- Gives a hand-pushed toy rover its grip and a quiet run on floors and paving.
- The rim's seat is 42.3 mm in diameter at the middle plane and 42.6 mm at the flanges. The flanges are 45.6 mm across and stand 13.2 mm apart.
- The rim comes in two halves that close on the tyre from both sides, so it need not pass over a flange.
- Rolling diameter: 52 mm, set by the height of the axles.
- Load: up to 11 N on a wheel.
- The wheel must not slip inside the tyre.
- 120,000 a year.

Grip and quiet running ask for a soft material. TPE can be injection moulded like the rest of the toy, without the curing time of rubber.

The bore is 41.4 mm, so the seat stretches it by 2 to 3% and holds it by friction. At 13.2 mm wide it fills the space between the flanges, which keep it from creeping off. The tread is crowned: 52 mm across in the middle and 1.4 mm less at the shoulders.

Each side has 30 blocks, parted by grooves 2.2 mm wide and up to 1.4 mm deep. The two rows are staggered by half a pitch, so a block on one side bridges the groove on the other and the wheel rolls evenly. Under the grooves 3.9 mm of material remains.

A plain rib 1.2 mm wide runs round the middle. The mould parts there, so each half draws its own row of grooves straight out, and the flash line stays off the blocks.

The model, in CadQuery:

```python
"""Tyre."""

import cadquery as cq

EDGE_R = 0.8  # rounded edges of the wheels
WHEEL_R = 26
WHEEL_W = 16
FLANGE_T = 1.4
TYRE_SEAT_R = 21.3
TYRE_STRETCH = 0.6
TYRE_W = WHEEL_W - 2 * FLANGE_T
TREAD_BLOCKS, TREAD_DEPTH, GROOVE_W, TREAD_RIB, TYRE_CROWN = 30, 1.4, 2.2, 1.2, 0.7

half, bore = TYRE_W / 2, TYRE_SEAT_R - TYRE_STRETCH
section = (
    cq.Sketch()
    .segment((WHEEL_R - TYRE_CROWN, half), (bore, half))
    .segment((bore, -half))
    .segment((WHEEL_R - TYRE_CROWN, -half))
    .arc((WHEEL_R - TYRE_CROWN, -half), (WHEEL_R, 0), (WHEEL_R - TYRE_CROWN, half))
    .assemble()
    .vertices(">X")
    .fillet(EDGE_R)
    .reset()
)
tyre = cq.Workplane("XZ").placeSketch(section).revolve(360, (0, 0, 0), (0, 1, 0))
for side, stagger in ((1, 0), (-1, 180 / TREAD_BLOCKS)):
    grooves = (
        cq.Workplane("XY")
        .workplane(offset=side * TREAD_RIB / 2)
        .polarArray(WHEEL_R, stagger + 90 / TREAD_BLOCKS, 360, TREAD_BLOCKS)
        .rect(2 * TREAD_DEPTH, GROOVE_W)
        .extrude(side * half)
    )
    tyre = tyre.cut(grooves)

result = tyre
```
